- Closes the opening in a vacuum chamber's floor and carries a robot drive: vacuum above, air below. 300 a year.
- Datum: top face and axis.
- Floor: face at -12.7, opening 224.2, eight M6 threads on a 250 circle, the first at 0 degrees, FKM O-ring 224 × 3.5. Air lifts the flange with 4.2 kN.
- Below, at -28: a housing with a 68 bore and six M5 threads on an 88 circle, the first at -5 degrees. Outside the threads, an FKM O-ring 96 × 2.5 in a groove in its top face seals against the flange's underside. A bearing's outer ring in that bore, top at -30, must be held down.
- Turning inside: a collar 145 across from 0 to -6, its hub 98 across to -13, a shaft head 61 across to -22, then 51.
- Arms sweep 4 above the top face.
- Pin holes: two of 5 mm at radius 91, at 6 and 218 degrees, 8 deep; one of 3.2 at radius 125, at -68 degrees.

The flange must seal, centre the drive and let the collar turn flush with its face. It is turned from 6061, which keeps pilot, recesses and spigot on one axis; the holes are milled.

The rim is 267 across, and a 224 boss centres it in the opening. The O-ring's groove has its inner wall at 229, so the ring is stretched 2% and stays in while the flange is lowered. At 2.7 deep it squeezes the cord by 0.8.

The recess is 8 deep and the well 15, each 2 below the turning part above it. The 63 throat leaves 1 all round the shaft head.

Air puts about 520 N on each M6 bolt. Their heads are sunk 7, below the arms' sweep. The M5 heads are sunk 5.5 into the well's floor, clear of the hub, with 7.5 of metal under them. A spigot 67.97 across and 2 long enters the housing and holds the bearing's outer ring.

The model, in build123d:

```python
"""Flange."""

import math
from build123d import *

def polar(r, angle, centre=(0, 0)):
    return (centre[0] + r * math.cos(math.radians(angle)), centre[1] + r * math.sin(math.radians(angle)))


def circle_of(r, count, start=0):
    return [polar(r, start + k * 360 / count) for k in range(count)]


def swung(point, angle):
    return polar(point[1], angle + 90, polar(point[0], angle))


SLIP = 0.03                             # clearance of pilots and slip fits, off the shaft
LEAD = 0.5                              # lead-in chamfers
CLEAR = {2.5: 2.9, 3: 3.4, 4: 4.5, 5: 5.5, 6: 6.6}
COUNTERBORE = {3: 6, 4: 8, 5: 10, 6: 12.7}
B6909 = (45, 68, 12)
FLANGE_D, RIM_T = 267, 12.7
BOSS_D, FLANGE_T = 224, 28              # pilot in the chamber floor
RECESS_D, RECESS_DEPTH = 172, 8
WELL_D, WELL_DEPTH, THROAT_D, SPIGOT = 102, 15, 63, 2
CHAMBER_BOLTS, BOLT_SINK = circle_of(125, 8), 7
TEACH_HOLES, TEACH_D, TEACH_DEPTH = [polar(91, 6), polar(91, 218)], 5, 8
INDEX_HOLE, INDEX_D = polar(125, -68), 3.2
CHAMBER_GROOVE = (4.8, 2.7)
CHAMBER_SEAT = 229                      # the groove's inner wall stretches the ring by 2%, so that it stays in
HOUSING_SCREWS, HOUSING_GRIP = circle_of(44, 6), 7.5
Z_OUTER_TOP = -FLANGE_T - SPIGOT
PLATE_BEARING = -5
DOWN = (Align.CENTER, Align.CENTER, Align.MAX)
THROUGH = 70


def above(points, z):
    return Locations(*[(x, y, z) for x, y in points])


def hole(d, depth=THROUGH, lead=0):
    Cylinder(d / 2, depth, align=DOWN, mode=Mode.SUBTRACT)
    if lead:
        Cone(d / 2, d / 2 + lead, lead, align=DOWN, mode=Mode.SUBTRACT)


def counterbored(m, sink):
    hole(CLEAR[m])
    hole(COUNTERBORE[m], sink)


def turned(*corners):
    """A body of revolution about z. Each corner is a diameter, a height and, if it has one, its chamfer."""
    with BuildSketch(Plane.XZ) as section:
        Polygon(*[(c[0] / 2, c[1]) for c in corners], align=None)
        for d, z, size in (c for c in corners if len(c) == 3):
            chamfer(section.vertices().sort_by_distance((d / 2, z, 0))[0], size)
    revolve(section.sketch, Axis.Z)


def ring(bore, d, z0, z1, mode=Mode.ADD):
    with BuildSketch(Plane.XY.offset(z0)) as section:
        Circle(d / 2)
        Circle(bore / 2, mode=Mode.SUBTRACT)
    extrude(section.sketch, z1 - z0, mode=mode)


with BuildPart() as flange:
    turned((THROAT_D, -WELL_DEPTH, LEAD), (WELL_D, -WELL_DEPTH), (WELL_D, -RECESS_DEPTH, LEAD), (RECESS_D, -RECESS_DEPTH), (RECESS_D, 0, LEAD),
           (FLANGE_D, 0, LEAD), (FLANGE_D, -RIM_T, LEAD), (BOSS_D, -RIM_T), (BOSS_D, -FLANGE_T, 1), (B6909[1] - SLIP, -FLANGE_T),
           (B6909[1] - SLIP, Z_OUTER_TOP, LEAD), (THROAT_D, Z_OUTER_TOP))
    ring(CHAMBER_SEAT, CHAMBER_SEAT + 2 * CHAMBER_GROOVE[0], -RIM_T, CHAMBER_GROOVE[1] - RIM_T, Mode.SUBTRACT)
    with above(CHAMBER_BOLTS, 0):
        counterbored(6, BOLT_SINK)
    with above(TEACH_HOLES, 0):
        hole(TEACH_D, TEACH_DEPTH)
    with above([INDEX_HOLE], 0):
        hole(INDEX_D)
    with above([swung(p, PLATE_BEARING) for p in HOUSING_SCREWS], -WELL_DEPTH):
        counterbored(5, FLANGE_T - WELL_DEPTH - HOUSING_GRIP)

result = flange.part
```
